Grippers bolt to this part, and it bolts to the wrist reducer.

Lower side: ISO 9409-1-125-6-M10, that is a 160 mm rim, an 80 mm recess, six M10 and one 10 mm pin hole on a 125 mm circle.

Upper side: the reducer's turning output, 130 mm across, with six M10 threads on 58 mm and a 10 mm clocking pin at 50 mm radius. The reducer's fixed case, 156 mm across, ends 5 mm above the output's face. Grease can leave through a 24 mm bore in the output's centre, sealed by an O-ring of 32 mm bore; it must be drainable with the gripper on.

The load is 100 kg, with 650 N m of peak torque. Fitters also need a mark for the axis's zero. One per robot, 300 a year.

Two bolt circles, one inside the other, let one thick disc do the job. It is turned from C45 and drilled, then blackened, because paint would spoil the mating faces.

The disc is 36 mm thick under the output. A rim rises 3 mm round it to centre the flange, which leaves 2 mm to the fixed case. The six inner screws are sunk 12 mm below the floor of the tool recess, clear of any gripper, with 16 mm of steel under their heads. At peak they resist 650 / 0.029 = 22 kN by friction.

A sump of 26 mm in the centre collects the grease. It lies inside the O-ring, and a radial hole leads from it to the rim between two screws. The plug is thus reached from the side with the gripper in place.

The tool threads are 20 mm deep. A 3 mm hole in the rim marks zero.

The model, in CadQuery:

```python
"""Tool flange."""

import math
import cadquery as cq

LEAD_IN = 0.8  # chamfer at the mouth of a seat
CLEARANCE = {3: 3.4, 4: 4.5, 5: 5.5, 6: 6.6, 8: 9, 10: 11, 12: 13.5, 16: 17.5, 20: 22}
DOWEL = (10, 20)
DOWEL_DEEP = 12
PITCH = {3: 0.5, 4: 0.7, 5: 0.8, 6: 1, 8: 1.25, 10: 1.5, 12: 1.75, 16: 2, 20: 2.5}
WRIST_CARRIER = 130
WRIST_OUTPUT_HOLES = (58, 6, 0)
WRIST_DOWEL = [(0, -50)]
FLANGE_D, FLANGE_T, FLANGE_SPIGOT, FLANGE_PILOT = 160, 36, 3, (80, 8)
TOOL_HOLES, TOOL_DOWELS = (125, 6, 0), (125, 1, 90)


def polar(radius, angle):
    return radius * math.cos(math.radians(angle)), radius * math.sin(math.radians(angle))


def ring(pcd, count, first=0):
    """Points on a bolt circle."""
    return [polar(pcd / 2, first + k * 360 / count) for k in range(count)]


def tapped(m, depth):
    """The room of a blind thread, upwards from z = 0; the tap drill goes three pitches deeper and ends in its point."""
    core, deep = (m - PITCH[m]) / 2, depth + 3 * PITCH[m]
    return (
        cq.Workplane("XZ")
        .polyline([(0, 0), (m / 2, 0), (m / 2, depth), (core, depth), (core, deep), (0, deep + 0.6 * core)])
        .close()
        .revolve(360, (0, 0), (0, 1))
        .val()
    )


FLANGE_SINK, FLANGE_SUMP, TOOL_THREAD = (17.5, FLANGE_PILOT[1] + 12), (26, 14), 20
FLANGE_OUTLET = cq.Plane(origin=(*polar(FLANGE_D / 2, -30), FLANGE_T - 9), xDir=(0, 0, 1), normal=(*polar(1, -30), 0))  # the wrist reducer drains through the sump under it, between two screws
FLANGE_MARK = (0, -FLANGE_D / 2, FLANGE_T - 4), 3, 4  # the hole that marks the axis's zero: place, diameter, depth

r, height = FLANGE_D / 2, FLANGE_T + FLANGE_SPIGOT
flange = cq.Workplane("XY").circle(r).extrude(height).edges("%CIRCLE").chamfer(1)

# seat of the wrist's carrier, with the sump in its floor
flange = flange.faces(">Z").workplane().hole(WRIST_CARRIER, FLANGE_SPIGOT)
flange = flange.faces(">Z").edges(cq.selectors.RadiusNthSelector(0)).chamfer(LEAD_IN)
flange = flange.cut(
    cq.Workplane("XY", origin=(0, 0, FLANGE_T - FLANGE_SUMP[1])).circle(FLANGE_SUMP[0] / 2).extrude(FLANGE_SUMP[1])
)

# pilot of the tool
flange = flange.cut(cq.Workplane("XY").circle(FLANGE_PILOT[0] / 2).extrude(FLANGE_PILOT[1]))
flange = flange.faces("<Z").edges(cq.selectors.RadiusNthSelector(0)).chamfer(LEAD_IN)

# outlet of the sump
flange = flange.cut(cq.Workplane(FLANGE_OUTLET).workplane(offset=1).circle(7 / 2).extrude(-r - 1))
flange = flange.cut(cq.Workplane(FLANGE_OUTLET).workplane(offset=1).circle(8 / 2).extrude(-12 - 1))

# screws to the wrist, sunk from the tool's side
screws = ring(*WRIST_OUTPUT_HOLES)
flange = flange.cut(cq.Workplane("XY").pushPoints(screws).circle(CLEARANCE[10] / 2).extrude(height))
flange = flange.cut(cq.Workplane("XY").pushPoints(screws).circle(FLANGE_SINK[0] / 2).extrude(FLANGE_SINK[1]))

# threads and dowels
thread = tapped(10, TOOL_THREAD)
flange = flange.cut(cq.Workplane("XY").pushPoints(ring(*TOOL_HOLES)).eachpoint(lambda loc: thread.moved(loc)))
flange = flange.cut(cq.Workplane("XY").pushPoints(ring(*TOOL_DOWELS)).circle(DOWEL[0] / 2).extrude(DOWEL_DEEP))
flange = flange.cut(cq.Workplane("XY").pushPoints(WRIST_DOWEL).circle(DOWEL[0] / 2).extrude(height))

# zero mark
place, mark_d, mark_deep = FLANGE_MARK
flange = flange.cut(
    cq.Workplane("XZ", origin=place).workplane(offset=1).circle(mark_d / 2).extrude(-mark_deep - 1)
)

result = flange
```
